An upright shoulder motor swings a whole exoskeleton arm through this link. Take the motor's axis and its downward-looking flange face as datum: 8 mm pilot, six M2.5 on 16 mm, two 3 mm dowels on 17.5 mm. An 8.01 mm steel pin stands down from the same axis. On the same face, 150 mm away, sits a 66 mm pulley with four M3 screws on a 42 mm circle and a 15.7 mm shaft shoulder that passes through. Two M4 screws cross the link at 76 and 93 mm, 5 mm off the middle. Another link turns 12.5 mm below the face. A 0.8 mm sheet cover will be bonded over the underside and flanks, to 26 mm overall width. The stretched arm twists or bends the link with about 9 N m, and the motor adds 4.8 N m. Twenty a year, for either side.

Twist decides the section. As an open channel with a 1 mm roof and 1.3 mm walls, the link would see 9000 x 1.3 / 24 = 490 MPa, far too much for 6061. Closed by the bonded cover, the box encloses about 250 mm², and the 0.8 mm sheet sees 9000 / (2 x 250 x 0.8) = 22 MPa. So the link is hollow from below and relies on that cover.

It is milled from 6061 plate and black anodised. It is 10.7 mm thick, which with the cover leaves 1 mm to the link beneath, and 24.2 mm wide, which leaves 0.1 mm of glue on each flank.

Metal stays solid round the motor's flange and the two M4 screws. The flange screws clamp 8 mm. The pin's bore is 7.98 mm, a press fit. The pulley's end is a 30 mm radius hub with a cross of 6 mm spokes, which leads its four tapped holes into the rim.

CAD program (FreeCAD, mm):

```python
"""Swing link."""

import math
import FreeCAD as App
import Part
from FreeCAD import Vector

UP = Vector(0, 0, 1)
DOWN = Vector(0, 0, -1)
BEARINGS = {"624": (4, 13, 5, 6.9), "688": (8, 16, 5, 10.6), "698": (8, 19, 6, 11.5), "6800": (10, 19, 5, 12.9),
            "6900": (10, 22, 6, 13.8), "6901": (12, 24, 6, 15.8), "6804": (20, 32, 7, 23.8)}  # bore, outside, width, inner ring
CLEAR = {2.5: 2.9, 3: 3.4, 4: 4.5, 5: 5.5}
GLUE_GAP = 0.1
SLIP = 0.05
METAL_PRESS = 0.02
LINK_SKIN_T = 0.8
SMALL = dict(d=32, length=44, neck=2.5, flange=23, pilot=8, circle=16, thread=2.5, dowel=(3, 10), dowels=17.5, radial=7, socket=5, seams=(10, 21, 33, 40), grams=130, rated=2.4, peak=4.8, amps=1.5)
PILOT_H = 1.5
SWING_L = 150
LINK_TOP = -38
LINK_UNDER = -49.5
LINK_W = 26
LINK_HUB = 30
KEEL_SCREWS, LINK_WALL, LINK_ROOF, LINK_GRIP = [(5, 76), (5, 93)], 1.3, 1, 8
SWING_PIN = (8, 20)
LARGE_CIRCLE = 42


def polar(r, angle, centre=(0, 0)):
    return centre[0] + r * math.cos(math.radians(angle)), centre[1] + r * math.sin(math.radians(angle))


def ring(circle, count, first=0):
    return [polar(circle / 2, first + k * 360 / count) for k in range(count)]


def heading(p, q):
    return math.degrees(math.atan2(q[1] - p[1], q[0] - p[0]))


def on_z(z, points):
    return [Vector(x, y, z) for x, y in points]


def moved(points, by):
    return [(u + by[0], v + by[1]) for u, v in points]


def bore(points, way, *steps, lead=0):
    """Stepped holes in a face that looks along way; each step is (diameter, depth from the face)."""
    tools = []
    for p in points:
        top = 0
        if lead:
            r = steps[0][0] / 2
            tools.append(Part.makeCone(r + lead, r, lead, p, way * -1))
            top = lead
        for d, depth in steps:
            tools.append(Part.makeCylinder(d / 2, depth - top, p - way * top, way * -1))
            top = depth
    return tools


def flange_dowels(module, first=0):
    return ring(module["dowels"], 2, first + 90)


LARGE_SCREWS = ring(LARGE_CIRCLE, 4)
LINK_END = (0, SWING_L)
LINK_FOOT, LINK_SINK, LINK_SPOKE, LINK_CORNER, LINK_BEVEL = LINK_UNDER + LINK_SKIN_T, 5, 6, 3.2, 0.6
LINK_HALF = LINK_W / 2 - LINK_SKIN_T - GLUE_GAP


def link_outline():
    # the bar runs into the hub with fillets of this radius
    r = 15
    x = LINK_HALF + r
    centre = (x, SWING_L - math.sqrt((LINK_HUB + r) ** 2 - x ** 2))
    way = heading(centre, LINK_END)
    side = [(LINK_HALF, 0), (LINK_HALF, centre[1]), polar(r, (180 + way) / 2, centre), polar(r, way, centre)]
    right = on_z(LINK_FOOT, side)
    left = on_z(LINK_FOOT, [(-u, v) for u, v in side])
    curves = [
        Part.Arc(left[0], Vector(0, -LINK_HALF, LINK_FOOT), right[0]),
        Part.LineSegment(right[0], right[1]),
        Part.Arc(right[1], right[2], right[3]),
        Part.Arc(right[3], Vector(0, SWING_L + LINK_HUB, LINK_FOOT), left[3]),
        Part.Arc(left[3], left[2], left[1]),
        Part.LineSegment(left[1], left[0]),
    ]
    return Part.Face(Part.Wire([c.toShape() for c in curves]))


def pocket(us, vs, depth):
    box = Part.makeBox(us[1] - us[0], vs[1] - vs[0], depth, Vector(us[0], vs[0], LINK_FOOT))
    return box.makeFillet(LINK_CORNER, [e for e in box.Edges if e.BoundBox.ZLength > 1])


def link_pockets(depth):
    half, (first, last) = LINK_HALF - LINK_WALL, [y for x, y in KEEL_SCREWS]

    side = LINK_HUB - LINK_SPOKE / 2
    quarter = Part.makeBox(side, side, depth, Vector(LINK_SPOKE / 2, LINK_SPOKE / 2, LINK_FOOT))
    quarter = quarter.common(Part.makeCylinder(LINK_HUB - LINK_WALL - LINK_BEVEL, depth, Vector(0, 0, LINK_FOOT))).Solids[0]
    uprights = [e for e in quarter.Edges if e.BoundBox.ZLength > 1 and e.BoundBox.XLength < 0.01 and e.BoundBox.YLength < 0.01]
    quarter = quarter.makeFillet(LINK_CORNER, [e for e in uprights if e.CenterOfMass.x + e.CenterOfMass.y > LINK_SPOKE + 1])
    inner = [e for e in quarter.Edges if e.CenterOfMass.x + e.CenterOfMass.y < LINK_SPOKE + 0.01]
    quarter = quarter.makeFillet(15, inner)

    pockets = [
        pocket((-half, half), (14, first - 4), depth),
        pocket((-half, 1), (first - 2.5, last + 2.5), depth),
        pocket((-half, half), (last + 4, SWING_L - LINK_HUB + 1), depth),
    ]
    for angle in range(0, 360, 90):
        pockets.append(quarter.rotated(Vector(0, 0, 0), UP, angle).translated(Vector(*LINK_END, 0)))
    return pockets


def make_swing_link():
    """Hollow from below. Its bonded skin closes it to a box, because the arm's weight twists it.
    The motor's axis is x = y = 0, and its flange face lies at z = -38; the link runs along y."""
    thick = LINK_TOP - LINK_FOOT
    link = link_outline().extrude(Vector(0, 0, thick))
    link = link.makeChamfer(LINK_BEVEL, [e for e in link.Edges if abs(e.CenterOfMass.z - LINK_FOOT) < 0.01])
    link = link.cut(link_pockets(thick - LINK_ROOF))
    link = link.cut(bore(on_z(LINK_FOOT, ring(SMALL["circle"], 6)), DOWN, (LINK_SINK, thick - LINK_GRIP), (CLEAR[2.5], thick)))
    link = link.cut(bore(on_z(LINK_FOOT, flange_dowels(SMALL)), DOWN, (SMALL["dowel"][0] - METAL_PRESS, thick)))
    link = link.cut(bore([Vector(0, 0, LINK_FOOT)], DOWN, (SWING_PIN[0] - METAL_PRESS, thick), lead=0.3))
    link = link.cut(bore([Vector(0, 0, LINK_TOP)], UP, (SMALL["pilot"] + SLIP, PILOT_H + 0.5), lead=0.3))
    link = link.cut(bore([Vector(*LINK_END, LINK_TOP)], UP, (BEARINGS["6901"][3], thick), lead=0.3))
    link = link.cut(bore(on_z(LINK_TOP, moved(LARGE_SCREWS, LINK_END)), UP, (3, thick)))
    link = link.cut(bore(on_z(LINK_TOP, KEEL_SCREWS), UP, (CLEAR[4], thick)))
    return link.removeSplitter()


result = make_swing_link()
Part.show(result)
```
